On a palletizing arm's turret, a levelling rod needs a fixed lower pivot. This bracket carries it.

Origin: the middle of the turret's milled pedestal, 186 × 106 mm; x rearward, y up, z toward the rod.

- Pedestal: M12 threads at x −36 and +66, z ±39, 24 deep; 10 mm dowels at x +2, z ±39.
- Pivot axis: parallel to z, at x −104.6, y 243.5.
- The pivot's pin has a head 54 × 22 mm with six M8 threads on a 38 mm circle. It points along +z from a face at z 36; the rod's eye starts at z 39, and the load acts at z 73.
- The rod swings between 50° and 175° from rearward level.
- Load along the rod: 3 kN in work. In the worst crash 76 kN either way, at 50°.
- 300 a year, painted, in dust.

The pivot hangs 105 mm ahead of the pedestal's middle and 243 above it, so the bracket is a leaning frame. Sand-cast ductile iron gives that shape without welding.

Two legs, 52 thick, spread toward the sole; between them a window sunk from both sides leaves a 10 mm web. The head is 68 long and so covers the legs' whole thickness. The pin sits in a 54 H7 seat, and its M8 screws enter from behind through deep counterbores, with 14.5 mm of iron under their heads. Two reamed holes place the sole on its dowels.

The work load is small; the crash is not. About the sole's rear edge it tips with 58.3 × 0.19 + 48.7 × 0.243 = 22.9 kN m. The two front screws then see about 90 kN each, above the 82 kN proof load of M12 in class 12.9. M12 screws would stretch, and the one nearer the rod might break, as the load acts 73 mm to that side. That adds up to 58.3 × 0.073 / (2 × 0.078) = 27 kN to it, about 120 kN in all. Once a screw broke, the pivot could tear loose and the load on the arm tip. So the bracket has four 17.5 mm holes for M16, which in class 12.9 has a proof load of 152 kN. Their seats are 25 mm wide for the 24 mm heads: the legs stand 13 mm from the screws' axes, and the usual 26 mm seat would touch them. The pedestal's designer is asked for M16 threads in place of M12, 24 deep and at the same places. The bracket depends on them, as an M12 screw's 18 mm head finds no seat over these holes. After such a crash the screws are still changed and the casting is checked for cracks.

CAD program (build123d, mm):

```python
"""Rod bracket. The axes point as in the brief, but the middle of the pedestal's face lies at x 160, y 640, z 119."""

import math
from functools import cache
from typing import NamedTuple
from build123d import *

SHOULDER_AHEAD, SHOULDER_HIGH = 300, 700
CRANK_REAR, CRANK_REAR_ANGLE = 400, 27.3
STOCK = 3  # on machined faces of castings
DRAFT = 1.5
LEAD = 0.8  # lead-in chamfers
RUN = 0.05
CLEARANCE = {3: 3.4, 4: 4.5, 5: 5.5, 6: 6.6, 8: 9, 10: 11, 12: 13.5, 16: 17.5, 20: 22}
COUNTERBORE = {6: 11, 8: 14, 10: 18, 12: 20, 16: 26, 20: 33}
DOWELS = {10: 30, 6: 20, 20: 50}  # diameter and length; half of it is pressed in
SLOT_TRAVEL = 2  # by which a dowel's slot is longer than wide
TOOLING_HOLE = 6.8  # holds a casting on the machine's table


def polar(radius, angle, centre=(0, 0)):
    return (centre[0] + radius * math.cos(math.radians(angle)), centre[1] + radius * math.sin(math.radians(angle)))


def circle_of(radius, count, first=0, centre=(0, 0)):
    return [polar(radius, first + 360 * k / count, centre) for k in range(count)]


def turned(point, angle, origin=(0, 0)):
    return polar(point[1], angle + 90, polar(point[0], angle, origin))


SHOULDER = (-SHOULDER_AHEAD, SHOULDER_HIGH)
ROD_FOOT = polar(CRANK_REAR, CRANK_REAR_ANGLE, SHOULDER)
PIN_HEAD, PIN_HEAD_DEPTH, PIN_CIRCLE = 54, 22, 38
HOLDER = 45  # thickness of an eye that holds a pin
PIVOT_GAP = 3
HOUSING = 69
EYE = 102
CRANK_FACE = 230  # the inner face of the eye that holds the pin at the rod's upper end
ROD_EYE = (CRANK_FACE - PIVOT_GAP - HOUSING, CRANK_FACE - PIVOT_GAP)


def outline(corners):
    """A face inside corners (x, y) or (x, y, radius)."""
    points = [Vector(c[0], c[1]) for c in corners]
    arcs = []
    for k, (corner, here) in enumerate(zip(corners, points)):
        back, on = (points[k - 1] - here).normalized(), (points[(k + 1) % len(points)] - here).normalized()
        radius, half = corner[2] if len(corner) > 2 else 0, math.radians(back.get_angle(on)) / 2
        reach = radius / math.tan(half)
        arcs.append((here + back * reach, here + (back + on).normalized() * (radius / math.sin(half) - radius), here + on * reach) if radius else (here, None, here))
    with BuildSketch() as sketch:
        with BuildLine():
            for (start, middle, end), following in zip(arcs, arcs[1:] + arcs[:1]):
                if middle:
                    ThreePointArc(start, middle, end)
                Line(end, following[0])
        make_face()
    face = sketch.face()
    return face if face.normal_at().Z > 0 else -face


def oblong(centre, length, width, radius, angle=0):
    return outline([(*turned((x * length / 2, y * width / 2), angle, centre), radius) for x, y in ((1, 1), (-1, 1), (-1, -1), (1, -1))])


def slab(face, low, high, parting=None, edge=0, draft=DRAFT):
    """A cast plate, widest at its parting (its underside, if none is given), with the edges of its ends rounded."""
    parting = low if parting is None else parting
    halves = []
    for end in sorted({low, high} - {parting}):
        way = Vector(0, 0, end - parting)
        half = Solid.extrude(Pos(0, 0, parting) * face, way)
        if draft:
            half = half.draft([f for f in half.faces() if f.bounding_box().size.Z > 0.1], Plane((0, 0, parting), z_dir=way), draft)
        halves.append(half.fillet(edge, half.edges().filter_by_position(Axis.Z, end - 0.01, end + 0.01)) if edge else half)
    return halves[0].fuse(*halves[1:]) if halves[1:] else halves[0]


def sunk(face, level, depth, side, edge=3, draft=12):
    """A cast pocket under the face at level, which looks toward side."""
    top, floor = level + side, level - side * depth
    return slab(face, min(top, floor), max(top, floor), top, edge, draft)


def round_body(section, centre=(0, 0)):
    """A section of corners (radius, height) turned about z."""
    with BuildPart() as part:
        revolve(Plane.XZ * outline(section), axis=Axis.Z)
    return Pos(*centre) * part.part


def boss(centre, diameter, low, high, parting=None, edge=0, draft=DRAFT):
    parting, r = low if parting is None else parting, diameter / 2
    rim = [(r - abs(z - parting) * math.tan(math.radians(draft)), z, edge * (z != parting)) for z in sorted({low, parting, high})]
    return round_body([(0, low), *rim, (0, high)], centre)


def ring(inner, outer, low, high):
    return [(inner / 2, low), (outer / 2, low), (outer / 2, high), (inner / 2, high)]


def on(z, points):
    return [(x, y, z) for x, y in points]


class Flat(NamedTuple):
    """A milled face: round (size is its diameter) or oblong. What stands above it, up to rise, is cut away."""
    name: str
    spots: list
    way: tuple
    size: object
    inner: float = 0
    rise: float = STOCK + 1
    corner: float = 10

    def tool(self):
        if isinstance(self.size, tuple):
            return Solid.extrude(oblong((0, 0), *self.size, self.corner), (0, 0, self.rise))
        return round_body(ring(self.inner, self.size, 0, self.rise))


class Bore(NamedTuple):
    """A milled or bored round with a flat floor. rough: the hole that is there before; fit: it is finished to H7."""
    name: str
    spots: list
    way: tuple
    d: float
    depth: float
    rough: float = 0
    fit: bool = False
    lead: float = 0

    def tool(self):
        r = self.d / 2
        mouth = [(r, -self.lead), (r + self.lead, 0), (r + self.lead, 0.5)] if self.lead else [(r, 0.5)]
        return round_body([(0, -self.depth), (r, -self.depth), *mouth, (0, 0.5)])


class Undercut(NamedTuple):
    """A round that a disc cutter opens inside a bore, to a width between two flanks. spots: midway between them."""
    name: str
    spots: list
    way: tuple
    d: float
    width: float
    bore: float

    def tool(self):
        return round_body(ring(0, self.d, -self.width / 2, self.width / 2))


class Slot(NamedTuple):
    """A milled slot for a dowel beside a round pilot. It points at the pilot's centre, so that the pilot centres and the dowel only clocks. This part has none."""
    name: str
    spots: list
    way: tuple
    dowel: int
    centre: tuple = (0, 0, 0)

    @property
    def width(self):
        return self.dowel + RUN

    @property
    def depth(self):
        return DOWELS[self.dowel] / 2 + 1

    def tool(self):
        toward = (facing(self.spots[0], self.way).inverse() * Pos(*self.centre)).position
        with BuildSketch() as slot:
            SlotCenterToCenter(SLOT_TRAVEL, self.width, rotation=math.degrees(math.atan2(toward.Y, toward.X)))
        return Pos(0, 0, -self.depth) * Solid.extrude(slot.face(), (0, 0, self.depth + 0.5))


class Holes(NamedTuple):
    """Drilled holes, with a thread, a counterbore (diameter, depth), a countersink or a reamed size. over: rough metal above the mouth."""
    name: str
    spots: list
    way: tuple
    d: float
    depth: float
    thread: float = 0
    thread_depth: float = 0
    pitch: float = 0
    head: tuple = ()
    sink: float = 0
    ream: bool = False
    over: float = 0.5
    pointed: bool = False

    def tool(self):
        r = self.d / 2
        mouth = [(r, self.over)]
        if self.thread:
            mouth = [(r, -self.thread_depth)] * (self.thread_depth < self.depth) + [(self.thread / 2, -self.thread_depth), (self.thread / 2, self.over)]
        if self.head:
            mouth = mouth[:-1] + [(mouth[-1][0], -self.head[1]), (self.head[0] / 2, -self.head[1]), (self.head[0] / 2, self.over)]
        if self.sink:
            mouth = [(r, r - self.sink / 2), (self.sink / 2 + self.over, self.over)]
        point = 0.6 * r * (self.d > 26 or self.pointed)
        return round_body([(0, -self.depth - point), (r, -self.depth), *mouth, (0, self.over)])

    def threads(self):
        return [{"male": False, "d": self.thread, "pitch": self.pitch, "from": list(p), "to": list(Vector(p) - Vector(self.way).normalized() * self.thread_depth)} for p in self.spots if self.thread]


def cleared(name, spots, way, size, depth, head_depth=0, **more):
    return Holes(name, spots, way, CLEARANCE[size], depth, head=(COUNTERBORE[size], head_depth) if head_depth else (), **more)


def reamed(name, spots, way, d, depth, **more):
    return Holes(name, spots, way, d, depth, ream=True, **more)


def facing(spot, way):
    """A place whose z points along way."""
    return Location(Plane(spot, x_dir=(1, 0, 0), z_dir=way) if way[0] == 0 else Plane(spot, z_dir=way))


def machine(cuts):
    """Cuts the faces and seats, then the holes, out of the part being built."""
    for kinds in ((Flat,), (Bore,), (Undercut, Slot), (Holes,)):
        tools = [facing(spot, cut.way) * tool for cut in cuts if isinstance(cut, kinds) for tool in [cut.tool()] for spot in cut.spots]
        if tools:
            add(tools, mode=Mode.SUBTRACT)


def pin_eye(name, centre, face, side, thick=HOLDER):
    """The seat of a rod pivot's pin, which stands out toward side."""
    back, way = face - side * thick, (0, 0, -side)
    return [
        Flat(f"{name}, inner face", on(face, [centre]), (0, 0, side), EYE + 4),
        Flat(f"{name}, outer face", on(back, [centre]), way, EYE + 4),
        Bore(f"{name}, pin seat", on(face, [centre]), (0, 0, side), PIN_HEAD, PIN_HEAD_DEPTH, fit=True, lead=LEAD),
        cleared(f"{name}, pin screws", on(back, circle_of(PIN_CIRCLE / 2, 6, 30, centre)), way, 8, thick - PIN_HEAD_DEPTH + 1, thick - HOLDER + 8.5),
        Holes(f"{name}, push-out hole", on(back, [centre]), way, TOOLING_HOLE, thick - PIN_HEAD_DEPTH + 1),
    ]


PEDESTAL = (160, 119)
PEDESTAL_TOP = 640
BRACKET_SCREWS = [(x, z) for x in (124, 226) for z in (80, 158)]
BRACKET_DOWELS = [(162, 80), (162, 158)]
BRACKET_LEGS = [(90, 655), (88, 740, 250), (66, 815, 100), (22, 860), (72, 925), (160, 828, 200), (201, 754, 300), (232, 655)]
BRACKET_WINDOW = [(120, 822, 6), (131, 672, 6), (187, 672, 6), (164, 745, 100)]
BRACKET_FOOT = ((PEDESTAL[0], PEDESTAL_TOP + 10.5), 170, 27)  # centre, length, thickness with its stock
BRACKET_SEAT = PEDESTAL_TOP + 22
BRACKET_SPAN, BRACKET_FACE, BRACKET_HEAD = (93, 145), ROD_EYE[0] - PIVOT_GAP, 68
BRACKET_CUTS = [
    *pin_eye("eye", ROD_FOOT, BRACKET_FACE, 1, BRACKET_HEAD),
    Flat("sole", [(BRACKET_FOOT[0][0], PEDESTAL_TOP, PEDESTAL[1])], (0, -1, 0), (180, 116)),
    reamed("dowel holes", [(x, PEDESTAL_TOP, z) for x, z in BRACKET_DOWELS], (0, -1, 0), 10, 25),
    Holes("screw holes", [(x, BRACKET_SEAT + 1, z) for x, z in BRACKET_SCREWS], (0, 1, 0), CLEARANCE[16], 24, head=(25, 1), over=2),  # a seat of 26 would touch the legs
]


@cache
def bracket_casting():
    parting = PEDESTAL[1]
    with BuildPart() as part:
        add(slab(outline(BRACKET_LEGS), *BRACKET_SPAN, parting, draft=3))
        add([sunk(outline(BRACKET_WINDOW), level, 21, side, edge=0, draft=4) for level, side in zip(BRACKET_SPAN, (-1, 1))], mode=Mode.SUBTRACT)
        add(slab(oblong(*BRACKET_FOOT, 3), parting - 53, parting + 53, parting, draft=1))
        add(boss(ROD_FOOT, EYE + 2, BRACKET_FACE - BRACKET_HEAD - STOCK, BRACKET_FACE + STOCK, parting, edge=5))
    return part.part


@cache
def make_rod_bracket():
    with BuildPart() as part:
        add(bracket_casting())
        machine(BRACKET_CUTS)
    return part.part


def point(place, spot=(0, 0, 0)):
    return [round(v, 3) for v in (place * Pos(*spot)).position]


result = make_rod_bracket()
```
